- One side of a cargo drone's landing gear, with a skid along the ground.
- Datum: floor under the aircraft's centre; x outward, y along the aircraft, z up; mm.
- Two brackets hold it at y ±350. Their sockets are 45 deep, lean 37° from upright and end at (163, 292). They are bored to suit the leg, within a 50 wide bracket.
- Keep a payload box free: 200 high, reaching to x 150.
- Outermost point within x 450, for doorways.
- Full weight 155 kg on two legs. Count 380 N at each bracket for every g, and 6.6 g in a hard landing. Assume that the skids slide.
- Grass, gravel and rain; no upkeep.
- 200 a year.

One bent tube gives the skid and both struts without a weld, and no joint sits near the ground. The sockets fix the slope, so the loop lies in a plane leaning 37 degrees, with its skid axis at x 368. The outside is at x 388, and at 200 mm height the struts still leave 207 mm beside the centre line.

The free strut has a lever of (340 - 45) × sin 37° = 178 mm. At 6.6 g, 2.5 kN gives 445 N m. In 40 × 3 mm tube that is 148 MPa, against 240 at yield in 6061-T6.

Corners have a 100 mm radius, two and a half diameters, to bend without wrinkling. The tube is bent over a mandrel in the T4 temper and then aged to T6, since hard tube would crack. Annealed tube won't do: without solution treatment, ageing leaves it soft. A 6.2 mm hole, 20 mm from each end, takes a cross pin inside the socket, so it doesn't weaken the loaded length.

The model, in build123d:

```python
"""Leg, drawn upright. The skid lies along y and the struts rise along z.
The origin is the middle of the skid's axis; on the aircraft it sits at (368, 0, 20), and the struts lean 37 degrees inward."""

from build123d import *

LEG_Y = 350
LEG_D = 40
LEG_WALL = 3
LEG_R = 100
STRUT = 340
LEG_PIN = 20

with BuildPart() as leg:
    with BuildLine(Plane.YZ) as path:
        FilletPolyline((-LEG_Y, STRUT), (-LEG_Y, 0), (LEG_Y, 0), (LEG_Y, STRUT), radius=LEG_R)
    with BuildSketch(Plane((0, -LEG_Y, STRUT))):
        Circle(LEG_D / 2)
        Circle(LEG_D / 2 - LEG_WALL, mode=Mode.SUBTRACT)
    sweep(path=path.line)
    with Locations(Plane.XZ), Locations((0, STRUT - LEG_PIN)):
        Hole(3.1, 2 * LEG_Y)

result = leg.part
```
